Two ball bearings, 20 x 32 x 7 mm, carry a rover's suspension pivot. This part keeps their inner rings apart while a locknut clamps them on the axle.
- Datum: the first bearing's inner side face. The second bearing's facing side is 33 mm away.
- The inner rings' side faces reach from 20 to 23.8 mm in diameter. The part must touch nothing else on the bearings.
- A fixed sleeve, 28.5 mm in bore and also 33 mm long, surrounds it between the outer rings.
- The 20 mm axle is pushed in last, through one bearing, this part and the other bearing. By then the part is out of sight and can't be held, and the axle's tip must find its bore.
- The pivot swings 15° each way.
- Eight a year, in a sealed, greased space.

Clamping needs only a plain tube. The hard part is the blind assembly: a tube small enough for the inner rings, 23.5 mm outside, could drop 2.5 mm off centre in the 28.5 mm sleeve, and the axle would strike its end.

So I give it a belly. The middle is 28 mm across, with 0.25 mm of play a side in the sleeve. The bore is 20.1 mm with a 0.4 mm chamfer, so the axle's tip still finds it at the worst offset.

The last 3 mm at each end are turned down to 23.5 mm. Only these necks meet the inner rings, and the belly stays clear of the outer rings. The length is 33 mm, the same as the sleeve, so clamping the inner rings doesn't load the balls sideways.

It is turned from 6061 bar, one end at a time.

The model, in FreeCAD:

```python
"""Pivot spacer. Its belly keeps it in line, inside the housing spacer, until the axle is through."""

import FreeCAD as App
import Part
from FreeCAD import Vector

LEAD_IN = 0.4
PIVOT_BEARING = (20, 32, 7)
PIVOT_BEARING_Z = (-49, -9)
PIVOT_SPAN = PIVOT_BEARING_Z[1] - PIVOT_BEARING_Z[0] - PIVOT_BEARING[2]
PIVOT_SPACER_D = 23.5
PIVOT_SPACER_BELLY = (28, 3)


def stepped(start, *rows, inside=False):
    """Points (r, z) of a turned contour from z = start through rows (diameter, to z), with lead-ins on its outer corners."""
    points, z, out = [], start, -1 if inside else 1
    for k, (d, to) in enumerate(rows):
        r, ends = d / 2, []
        for other, at, way in ((k - 1, z, 1), (k + 1, to, -1)):
            rise = out * (r - rows[other][0] / 2) if 0 <= other < len(rows) else 9
            c = min(LEAD_IN, rise / 2, (to - z) / 4)
            ends += [(r - out * c, at), (r, at + way * c)][::way] if rise > 0 else [(r, at)]
        points, z = points + ends, to
    return points


def turned(outer, inner):
    """Revolves the section between an outer and an inner contour about z."""
    points = [Vector(r, 0, z) for r, z in outer + inner[::-1]]
    section = Part.Face(Part.makePolygon(points + points[:1]))
    return section.revolve(Vector(0, 0, 0), Vector(0, 0, 1), 360)


PIVOT_SPACER_OUT = stepped(0, (PIVOT_SPACER_D, PIVOT_SPACER_BELLY[1]), (PIVOT_SPACER_BELLY[0], PIVOT_SPAN - PIVOT_SPACER_BELLY[1]), (PIVOT_SPACER_D, PIVOT_SPAN))
PIVOT_SPACER_IN = stepped(0, (PIVOT_BEARING[0] + 0.1, PIVOT_SPAN), inside=True)

result = turned(PIVOT_SPACER_OUT, PIVOT_SPACER_IN)
Part.show(result)
```
